Design the lower half of the base of a self-cleaning cat litter box, 50,000 a year; loaded, the box weighs 25 kg. Measure in mm from the floor under the drum's middle: x right, y rearward, z up. The upper half meets it at z 68 on a rounded outline 472 wide, reaching 227 forward and 355 back; its eight screw bosses end at (±76, −128, 26), (±156, −45, 48), (±156, 70, 50) and (±146, 148, 66). Its cradle for the drum hangs down to z 10.2 in the middle, with its moulding gate at (0, 18), and its fingers hold the roller pins down. A 132 × 18 key board stands upright in its front, with its back at (0, −217.1, 89.5), and must be propped against a finger's push. Load cells 34 square hang at (±146, −110) and (±146, 200), tops at z 15.5, in feet 50 across. Two screws hold each cell, at (−12.5, −12.5) and (12.5, 12.5) from its middle. Two roller pins, 5 × 20, lie along y at (±113, −120, 41.8) with 90 N each. A rear support stands at z 10, y 236.5, with screws at x ±80 and ±135. The waste bin rests at z 16 behind it. A 150 × 64 circuit board with a buzzer lies at (0, 183, 18), with screws at (±70, 156) and (±70, 210), and a power socket with an 8 mm neck faces left at (−200, 200, 46). Litter gets spilt inside, through the cradle's drains at (0, −14) and (0, 0), at the rollers and under the drive pinion at (0, 225), and people lift the box by its front.

Everything stands on this piece, so I make it one ABS injection moulding with 3 mm walls, its underside 7 mm above the floor. Most of what must be reached from below is sunk into it: four cups for feet and cells, eight screw wells, a hand notch in front and a niche for the power plug. The wells bring each screw head close to its boss, so one short screw length serves all eight.

Each roller pin drops into two open forks, 2.2 mm thick. The pin reaches 2 mm into each, and its chamfer takes about 0.8 mm of that, so at 45 N a fork the bearing stress is 45 / (5 × 1.2) = 7.5 MPa, far below the 40 MPa or so at which ABS yields. The gussets behind the forks also stop the pin endways.

Spilt litter leaves through six slots, 24 × 8 mm, and a 12 mm dam behind the circuit board keeps it from the electronics. Four thin ribs carry the bin. A lip at the seam locates the upper half.

The mould opens vertically. Only the socket's hole lies across that direction, and it gets a slide.

The part in CadQuery (millimetres):

```python
"""Base bottom."""

from math import cos, pi, radians, sin, sqrt, tan
import cadquery as cq

HEIGHT, DRUM_R = 530, 256.5
AXIS = HEIGHT - DRUM_R
CROWN_R, SHOULDER_R, BLEND = 500, 137, 13.5
SHOULDER_Y = (CROWN_R - SHOULDER_R) * sin(radians(BLEND))
SHOULDER_X = DRUM_R - CROWN_R + (CROWN_R - SHOULDER_R) * cos(radians(BLEND))
LAP = 3
ROLLER_Y = -120
ROLLER_ANGLE = 26
ROLLER_R = 16
PIN_D = 5
PIN_L = 20
ROLLER_BITE = 0.04  # the drum's wall gives a little on each roller
BASE_W, BASE_FRONT, BASE_REAR, FRONT_N, REAR_N = 236, 227, 355, 3, 4.5  # half width, ends, and how full each end is
WALL = 3
UNDER = 7
SEAM = 68
DECK = 110
FLOOR = UNDER + WALL
CORNER, RIB_ROOT = WALL / 2, 0.8  # radii of inside corners: between walls, and at the foot of a low rib
TUCK, TUCK_REAR = 77, 20  # how far the lower half curves under
NOTCH_MOUTH, NOTCH_TOP, NOTCH_Z, NOTCH_END = 69, 38, 30, -152
GUIDE_BACK = -218.7
KEY_PROP_X = 45
FEET, FOOT_R = [(x, y) for x in (-146, 146) for y in (-110, 200)], 25
CELL, CELL_Z, CELL_T, CELL_HOLES, CELL_LEAD, CUP_TOP = 34, 13, 2.5, [(-12.5, -12.5), (12.5, 12.5)], 8, 17
PILLARS = [(s * x, y, z) for s in (-1, 1) for x, y, z in ((76, -128, 26), (156, -45, 48), (156, 70, 50), (146, 148, 66))]
VENTS_Y, VENT_PITCH, VENT_L, VENT_W, TOP_GATE_Y = (142, 198), 7.5, 30, 3, 18
DRAIN_L, DRAIN_W, DRAINS_Y, DAM_Y = 24, 8, (-14, 0), 217.5  # slots that let spilt litter out, and the dam that keeps it from the main board
KEY_LEAD_X = 84
CELL_LEAD_X = 135
CLIPS_Y = (-25, 90)
JACK_AT, JACK_LEAN = (-200, 200, 46), 1.5
TOWER_Y = 231.5
TOWER_FEET = [(x, TOWER_Y + 5) for x in (-135, -80, 80, 135)]
BIN_LOW = 16
BIN_HEEL = 315
PCB = 1.6
MAIN_AT = (0, 183, 18)
MAIN_HOLES = [(x, y) for x in (-70, 70) for y in (-27, 27)]
PILOT, CLEAR, BOSS = {2.2: 1.7, 2.9: 2.3, 3.5: 2.7}, {2.2: 2.6, 2.9: 3.4, 3.5: 4.2}, {2.2: 5, 2.9: 6.4, 3.5: 7.6}
UP = (0, 0, 1)
DOWN = (0, 0, -1)
REAR = (0, 1, 0)
LEFT = (-1, 0, 0)
RIGHT = (1, 0, 0)


def polar(r, angle, y=0, z=0):
    return (r * cos(radians(angle)), y, z + r * sin(radians(angle)))


def slab(x0, x1, y0, y1, z0, z1):
    return cq.Solid.makeBox(abs(x1 - x0), abs(y1 - y0), abs(z1 - z0), cq.Vector(min(x0, x1), min(y0, y1), min(z0, z1)))


def rod(at, way, d, length, draft=0.0):
    """A round boss or hole, d across at its start, that grows by its draft along way."""
    at, way = cq.Vector(at), cq.Vector(way)
    if draft:
        return cq.Solid.makeCone(d / 2, d / 2 + length * tan(radians(draft)), length, at, way)
    return cq.Solid.makeCylinder(d / 2, length, at, way)


def rib(at, way, along, long, thick, length, draft=0.6):
    """A flat rib with its crest, long x thick, at at; it thickens along way toward its root."""
    grow = 2 * length * tan(radians(draft))
    return (
        cq.Workplane(cq.Plane(at, along, way))
        .rect(long, thick)
        .workplane(offset=length)
        .rect(long + grow, thick + grow)
        .loft(ruled=True)
        .val()
    )


def block(rows):
    """A solid through level rectangles, each given as z, x0, x1, y0, y1."""
    return cq.Solid.makeLoft(
        [
            cq.Wire.makePolygon([cq.Vector(*p) for p in ((x0, y0, z), (x1, y0, z), (x1, y1, z), (x0, y1, z))], close=True)
            for z, x0, x1, y0, y1 in rows
        ],
        True,
    )


def rounded(solid, r, mouth):
    """A boss or pocket with all edges rounded but those of its open end, which the selector mouth picks."""
    return solid.fillet(r, cq.Workplane(obj=solid).edges(f"not {mouth}").vals())


def level(edges, z):
    """Those of the edges that lie wholly in the level plane at height z."""
    return [edge for edge in edges if all(abs(edge.positionAt(t).z - z) < 0.001 for t in (0, 0.3, 0.5, 1))]


def plan(z, half, front, rear):
    """The base's outline at height z: two superellipses that meet at its widest place."""
    points = []
    for step in range(48):
        c, s = cos(step * pi / 24), sin(step * pi / 24)
        n, reach = (REAR_N, rear) if s > 0 else (FRONT_N, front)
        k = (abs(c) ** n + abs(s) ** n) ** (-1 / n)
        points.append(cq.Vector(half * k * c, reach * k * s, z))
    return cq.Wire.assembleEdges([cq.Edge.makeSpline(points, periodic=True, parameters=list(range(49)))])


def seam_plan(z, inset):
    return plan(z, BASE_W - inset, BASE_FRONT - inset, BASE_REAR - inset)


ROLLER_REACH = ROLLER_R + SHOULDER_X + sqrt(SHOULDER_R ** 2 - (ROLLER_Y + SHOULDER_Y) ** 2)
ROLLERS = [polar(ROLLER_REACH - ROLLER_BITE, 270 + s * ROLLER_ANGLE, ROLLER_Y, AXIS) for s in (-1, 1)]
DRAINS = [*((0, y) for y in DRAINS_Y), *((0.9 * x, y) for x, y, z in ROLLERS), *((s * 14, DAM_Y + 6) for s in (-1, 1))]


def lower_skin(inset):
    """The lower half, as a solid: its sides curve under on a quarter ellipse."""
    rows, deep = [], (SEAM - UNDER - inset) / sin(radians(80))
    for angle in range(0, 81, 10):
        down = deep * sin(radians(angle))
        side, rear = (tuck - (tuck - inset) * cos(radians(angle)) + 0.025 * down for tuck in (TUCK, TUCK_REAR))
        rows.append(plan(SEAM - down, BASE_W - side, BASE_FRONT - side, BASE_REAR - rear))
    return cq.Solid.makeLoft(rows)


def screw_wells(inset):
    """The wells in which the base's screws sit"""
    return [rounded(rod((x, y, z - WALL + inset), DOWN, 9 + 1.6 * inset, z, 1), RIB_ROOT, "<Z") for x, y, z in PILLARS]


def sunk(inset):
    """All that is sunk into the lower half from below: hand notch, cell cups, screw wells and the socket's niche."""
    mouth, top = NOTCH_MOUTH + 1.6 * inset, NOTCH_TOP + 0.35 * inset
    notch = block([(5, -mouth, mouth, -250, NOTCH_END + 10 + 1.1 * inset), (NOTCH_Z + inset, -top, top, -250, NOTCH_END + 0.7 * inset)])
    x, y, z = JACK_AT
    niche = block([(h, -260, x + inset - (h - z) * tan(radians(JACK_LEAN)), y - w - inset, y + w + inset) for h, w in ((5, 15), (z + 11 + inset, 13))])
    cups = [rod((*foot, CUP_TOP + inset), DOWN, 2 * (FOOT_R + 1 + inset), 15, 1.5) for foot in FEET]
    return [rounded(hollow, CORNER + inset, "<Z") for hollow in (notch, niche, *cups)] + screw_wells(inset)


def tray(inset):
    return lower_skin(inset).cut(*sunk(inset))


def tray_room():
    """The inside of the lower half, rounded wherever a wall meets its floor or its sides."""
    skin, hollows = rounded(lower_skin(WALL), CORNER, ">Z"), sunk(WALL)
    room = skin.cut(*hollows)
    old = cq.Compound.makeCompound([edge for solid in (skin, *hollows) for edge in solid.Edges()])
    meets = []
    for edge in room.Edges():
        middle = edge.positionAt(0.5)
        if middle.z < SEAM - 1 and old.distance(cq.Vertex.makeVertex(*middle.toTuple())) > 0.001:
            meets.append(edge)
    return room.fillet(CORNER, meets)


def jack_hole(reach=8):
    x, y, z = JACK_AT
    return rod((x + WALL + 1, y, z), LEFT, 8.4, reach)


def roller_saddle(at):
    """Two forks for a roller's pin; the gusset behind each is the pin's end stop"""
    x, y, z = at
    deep, reach = z - FLOOR + 0.5, PIN_L / 2 + 0.2
    forks = [rib((x, y + s * (PIN_L / 2 - 0.9), z + 1.2), DOWN, RIGHT, 12, 2.2, deep + 1.2, 0.5) for s in (-1, 1)]
    gussets = [rib((x, y + s * (PIN_L / 2 + 3), z + 0.5), DOWN, REAR, 6.4, 2, deep + 0.5, 0.5) for s in (-1, 1)]
    saddle = forks[0].fuse(forks[1], *gussets)
    saddle = saddle.cut(
        rod((x, y - reach, z), REAR, PIN_D + 0.1, PIN_L + 0.4),
        slab(x - PIN_D / 2 - 0.05, x + PIN_D / 2 + 0.05, y - reach, y + reach, z, z + 3),
    )
    saddle = saddle.cut(*(rod((*foot, 0), UP, 2 * FOOT_R + 5, CUP_TOP + 1) for foot in FEET))
    return saddle.clean().Solids()


def key_prop(x):
    """Stands behind the key board and takes a finger's push"""
    back = GUIDE_BACK + PCB + 0.2
    rows = [(94, back + 1.3, -212), (91, back + 0.1, -210.5), (78, back - 0.05, -204), (SEAM - 0.5, -225, -199), (20, -226, -196)]
    return block([(z, x - (1.5 + 0.019 * (94 - z)) / 2, x + (1.5 + 0.019 * (94 - z)) / 2, y0, y1) for z, y0, y1 in rows])


board = [(MAIN_AT[0] + x, MAIN_AT[1] + y, MAIN_AT[2]) for x, y in MAIN_HOLES]
cells = [(x + dx, y + dy, CELL_Z + CELL_T) for x, y in FEET for dx, dy in CELL_HOLES]
props = [key_prop(s * KEY_PROP_X) for s in (-1, 1)]
ribs = [
    *(rib((s * 96, 60, FLOOR + 9), DOWN, REAR, 320, 1.7, 9.5) for s in (-1, 1)),
    rib((0, DAM_Y, FLOOR + 12), DOWN, RIGHT, 110, 1.6, 12.5),
    *(rib((x, BIN_HEEL - 27, BIN_LOW), DOWN, REAR, 54, 1.8, 6.5) for x in (-110, -45, 45, 110)),
]

base = tray(0).cut(tray_room().cut(*props))

# The seam's lip, roller saddles, seats for the load cells, bosses, clips for the leads, floor ribs, the dam and the ribs on which the bin stands
base = base.fuse(
    *(prop.intersect(slab(-100, 100, -300, 0, SEAM - 0.2, DECK)) for prop in props),
    *(
        rib((x + s * (d / 2 + 0.75), y, FLOOR + 6), DOWN, REAR, 8, 1.5, 6.5)
        for x, d in ((KEY_LEAD_X, 3), (-CELL_LEAD_X, 2), (CELL_LEAD_X, 2))
        for y in CLIPS_Y
        for s in (-1, 1)
    ),
    cq.Solid.extrudeLinear(seam_plan(SEAM, 1.7), [seam_plan(SEAM, WALL - 0.1)], cq.Vector(0, 0, LAP)),
    *roller_saddle(ROLLERS[0]),
    *roller_saddle(ROLLERS[1]),
    *(rib((x + s * (CELL / 2 - 3), y, CELL_Z + CELL_T), UP, REAR, 15, 3, 2) for x, y in FEET for s in (-1, 1)),
    *(rod(at, UP, BOSS[2.9], 2) for at in cells),
    *(rod((x, y, z + 9.5), DOWN, BOSS[2.9], 5.5, 1) for x, y, z in cells),
    *(rod(at, DOWN, BOSS[2.9], 8.5, 1) for at in board),
    *ribs,
)
roots = [edge for edge in level(base.Edges(), FLOOR) if any(wall.isInside(edge.positionAt(0.5), 0.001) for wall in ribs)]
base = base.fillet(RIB_ROOT, roots).clean()

# Holes, a hollow under the cradle's gate, the grille for the buzzer and the board's warm air, and drains under cradle, rollers and pinion
base = base.cut(
    *(rod(at, UP, PILOT[2.9], 8) for at in cells),
    *(rod(at, DOWN, PILOT[2.9], 8.7) for at in board),
    *(rod((x, y + CELL_LEAD, CUP_TOP), UP, 9.5, WALL) for x, y in FEET),
    jack_hole(),
    rod((0, TOP_GATE_Y, FLOOR), DOWN, 12, 0.6),
    *(rib((k * VENT_PITCH, y, FLOOR), DOWN, REAR, VENT_L, VENT_W, WALL, 1) for k in range(-7, 8) for y in VENTS_Y),
    *(rib((x, y, FLOOR), DOWN, RIGHT, DRAIN_L, DRAIN_W, WALL, 1) for x, y in DRAINS),
    *(rod(at, DOWN, CLEAR[3.5], WALL) for at in PILLARS + [(x, y, FLOOR) for x, y in TOWER_FEET]),
)

result = cq.Workplane(obj=base)
```
